Needed: the piston of a double-acting model steam engine, 100 a year. All distances are downward from the shoulder on its rod.

- Bore: 25.4 mm, honed grey iron.
- Rod: 4.96 mm across above the shoulder. Below it come a ground pilot 3.99 mm across and 4 mm long, then an M4 thread that ends at 9 mm.
- At the top of the stroke the upper cover is 0.9 mm above the shoulder. At the bottom the lower cover is 10.1 mm below it.
- The seal may only run on the plain bore, which at the ends of the stroke leaves it the band from 2.6 to 6.6 mm.
- Pressure acts on either side: 2 bar of steam at about 134 °C, and 4 bar at proof, which is 203 N.
- It must also run on air at 0.5 bar, 25 N, so friction has to be low.

Friction matters as much as sealing here, because only 25 N is available on air. One thin O-ring, 22.5 × 1.5 mm in soft fluoroelastomer, does the sealing. Its groove is 2 mm wide with a 22.7 mm root, which squeezes the ring by 10%. The groove lies from 3.5 to 5.5 mm below the shoulder, inside the permitted band.

The body is brass, turned from bar with groove, seat and recess in one chucking, so the ring runs true to the rod. It is 25.32 mm across. Brass grows about 0.03 mm more than the iron bore on heating to 134 °C, which leaves 0.05 mm of clearance.

The piston is 9 mm high, so it clears the lower cover by 1.1 mm. A nut under it would strike that cover, so a recess 13 mm across and 3.5 mm deep takes an M4 nut and its socket. At proof, 203 N on the rod's narrow shoulder gives 30 MPa.

The model, in FreeCAD:

```python
"""Piston. Z points up from the middle of its height; the rod's shoulder rests on the top face, at z = 4.5."""

import FreeCAD as App
import Part
from FreeCAD import Vector

PLAY = 0.04
EDGE = 0.4
BORE = 25.4
PISTON_T = 9
RING_ROOT = 22.7
RING_W = 2
PILOT_D = 4
NUT_ROOM_D = 13
NUT_ROOM_T = 3.5

d, groove = BORE - 2 * PLAY, RING_W / 2

ring_groove = Part.makeCylinder(BORE / 2, RING_W, Vector(0, 0, -groove)).cut(
    Part.makeCylinder(RING_ROOT / 2, RING_W, Vector(0, 0, -groove))
)

bottom = Vector(0, 0, -PISTON_T / 2)
piston = Part.makeCylinder(d / 2, PISTON_T, bottom)
rims = [e for e in piston.Edges if isinstance(e.Curve, Part.Circle)]
piston = piston.makeChamfer(EDGE, rims)
piston = piston.cut(ring_groove)
piston = piston.cut(Part.makeCylinder(PILOT_D / 2, PISTON_T, bottom))
piston = piston.cut(Part.makeCylinder(NUT_ROOM_D / 2, NUT_ROOM_T, bottom))

result = piston
Part.show(result)
```
